Two ring-shaped sensor stators must sit concentric in a well under a motor. This part carries them. Depths count down from the well's floor.

- Well: 174 diameter; six M4 threads on a 163 circle, first at 30°; a 3 mm dowel at 180° stands out 4. A loose shield, 1.5 thick, lies on the floor.
- Stators: 151.98 diameter, 4 high, at depths 5 and 14, with a 5 mm spacer under each. Each has a tab 3.98 wide at 0°, to radius 77.5. Coils reach out to radius 71.3 and up to depth 2.7.
- A circuit board, 151.6, lies at 23 to 24.2. Its tongue, 13 wide, reaches radius 77.5 at 285°, where a plug goes in.
- The lead runs from there up to a hole in the well's wall at 285°, depth 7.
- A cover hangs below at depth 28.5, on four M3 screws on the 163 circle, first at 45°.
- Centring within 0.01 mm each for seat and stators; no effect on magnetic fields.
- 1,500 a year.

Concentricity decides the shape: one bore for both stators, and a pilot finish-turned with it in one holding. The seat is turned from 6061-T6 aluminium tube, which leaves the field alone.

The pilot is 173.98, for the well of 174, and only 8 long; below it the outside drops to 173.6, so it goes in easily. The bore is 152. A ledge of 144 at its top stops the upper stator and passes outside the coils.

A broached keyway, 4 wide and out to radius 78, takes both tabs, so the stators share one angle. At 285° a channel 14 wide runs down the outside for the lead and leaves 5 of wall. At its foot a bay, 6.5 high, opens through the wall for tongue and plug.

The six M4 heads are sunk 6.5 from below. The cover has its own four threads, so taking it off disturbs nothing.

The model, in CadQuery:

```python
"""Resolver seat. Both stators are bonded in its one bore. It has its own screws and dowel, and the cover only hangs on it.

Z points up, and Z = 0 is the ledge's underside, at depth 5. FINE_Z, COARSE_Z, SEAT_Z and COVER_Z count up from the well's mouth, at depth 32.
"""

from math import cos, dist, radians, sin, tan
import cadquery as cq

FIT = 0.04  # added to the dowel's hole, so that the seat slips onto the dowel
CLOSE = 0.02  # play of the pilots and keys that locate the resolvers
FREE = 0.4  # play where a piece is located by something else
PITCH = {2.5: 0.45, 3: 0.5, 4: 0.7, 5: 0.8, 8: 1.25, 10: 1.5}
CLEARANCE = {2.5: 2.9, 3: 3.4, 4: 4.5, 5: 5.5, 8: 9}
COUNTERBORE = {3: 6, 4: 8, 5: 9.5, 8: 14}
WELL_D, WELL_DEPTH = 174, 32  # resolver well in the underside
WELL_SCREWS = (6, 163, 30, 4)
COVER_SCREWS = (4, 163, 45, 3)
SEAT_DOWEL = (1, 163, 180, 3)
PIN_DOWEL_ROOM = 5
DRILLED = {2.5: 10, 3: 11, 4: 12, 5: 16, 8: 20, 10: 25}  # full-diameter depth of a blind tapped hole
TAPPED = {2.5: 8, 3: 8.5, 4: 9.5, 5: 12.5, 8: 16, 10: 20}
SHEET_T = 0.5
RESOLVER_SHEETS = 8
RESOLVER_D = 152
TAB_W = 4
SEAT_KEYWAY_TO = 78
FINE_Z = 14
SPACER_T = 5
RING_BORE = 144
RESOLVER_H = RESOLVER_SHEETS * SHEET_T
COARSE_Z = FINE_Z + RESOLVER_H + SPACER_T
SEAT_Z = COARSE_Z + RESOLVER_H
LEAD_ANGLE, CHANNEL_W, CHANNEL_FROM, PLUG_BAY_H = 285, 14, 81, 6.5  # the lead's way down the outside of the seat
SHIELD_T = 1.5
COVER_Z, COVER_T = 0.5, 3
SEAT_LEDGE, SEAT_SKIRT, SEAT_PILOT, SEAT_SUNK = WELL_DEPTH - SHIELD_T - SEAT_Z, SEAT_Z - COVER_Z - COVER_T, 8, 6.5
SEAT_OUTSIDE = [
    ((WELL_D - FREE) / 2, -SEAT_SKIRT, 0.3), ((WELL_D - FREE) / 2, SEAT_LEDGE - SEAT_PILOT - 1), ((WELL_D - CLOSE) / 2, SEAT_LEDGE - SEAT_PILOT), ((WELL_D - CLOSE) / 2, SEAT_LEDGE, 0.6),
]
SEAT_INSIDE = [(RING_BORE / 2, SEAT_LEDGE, 0.3), (RING_BORE / 2, 0, 0.3), (RESOLVER_D / 2, 0), (RESOLVER_D / 2, -SEAT_SKIRT, 0.5)]


def half_section(corners):
    """A closed profile through the corners, each with its chamfer."""
    points = []
    for k, (x, z, *chamfer) in enumerate(corners):
        if not chamfer:
            points.append((x, z))
            continue
        for near in (corners[k - 1][:2], corners[(k + 1) % len(corners)][:2]):
            share = chamfer[0] / dist((x, z), near)
            points.append((x + share * (near[0] - x), z + share * (near[1] - z)))
    return cq.Workplane("XZ").polyline(points).close()


def polar(radius, angle):
    return radius * cos(radians(angle)), radius * sin(radians(angle))


def spots(circle):
    count, diameter, first, _ = circle
    return [polar(diameter / 2, first + 360 * k / count) for k in range(count)]


def blind_hole(d, depth=None):
    """A countersunk blind hole below Z = 0 that ends in the drill's point; a thread is drawn at its major diameter."""
    core, depth = (d, depth) if depth else (d - PITCH[d], DRILLED[d])
    mouth = 0.4 if d >= 8 else 0.15
    wall = [(d / 2, -depth)] if core == d else [(d / 2, -TAPPED[d]), (core / 2, -TAPPED[d]), (core / 2, -depth)]
    profile = half_section([(0, 0), (d / 2 + mouth, 0), (d / 2, -mouth), *wall, (0, -depth - core / 2 * tan(radians(20)))])
    return profile.revolve(360, (0, 0, 0), (0, 1, 0))


screw_hole, dowel_hole = blind_hole(COVER_SCREWS[3]), blind_hole(SEAT_DOWEL[3] + FIT, PIN_DOWEL_ROOM)
screw_hole = screw_hole.rotate((0, 0, 0), (1, 0, 0), 180)
underside = cq.Workplane("XY", origin=(0, 0, -SEAT_SKIRT))
height = SEAT_SKIRT + SEAT_LEDGE

keyway = underside.box(SEAT_KEYWAY_TO, TAB_W, height, centered=(False, True, False))
channel = (
    cq.Workplane("XY", origin=(CHANNEL_FROM + CHANNEL_W, 0, -SEAT_SKIRT))
    .slot2D(2 * CHANNEL_W, CHANNEL_W)
    .extrude(height)
    .rotate((0, 0, 0), (0, 0, 1), LEAD_ANGLE)
)
plug_bay = (
    underside.box(WELL_D, CHANNEL_W, PLUG_BAY_H, centered=(False, True, False))
    .rotate((0, 0, 0), (0, 0, 1), LEAD_ANGLE)
)

seat = (
    half_section(SEAT_OUTSIDE + SEAT_INSIDE)
    .revolve(360, (0, 0, 0), (0, 1, 0))
    .cut(keyway)
    .cut(channel)
    .cut(plug_bay)
    .copyWorkplane(underside)
    .pushPoints(spots(WELL_SCREWS))
    .circle(COUNTERBORE[4] / 2)
    .cutBlind(SEAT_SUNK)
    .copyWorkplane(underside)
    .pushPoints(spots(WELL_SCREWS))
    .circle(CLEARANCE[4] / 2)
    .cutBlind(height)
)
for x, y in spots(COVER_SCREWS):
    seat = seat.cut(screw_hole.translate((x, y, -SEAT_SKIRT)))
for x, y in spots(SEAT_DOWEL):
    seat = seat.cut(dowel_hole.translate((x, y, SEAT_LEDGE)))

result = seat
```
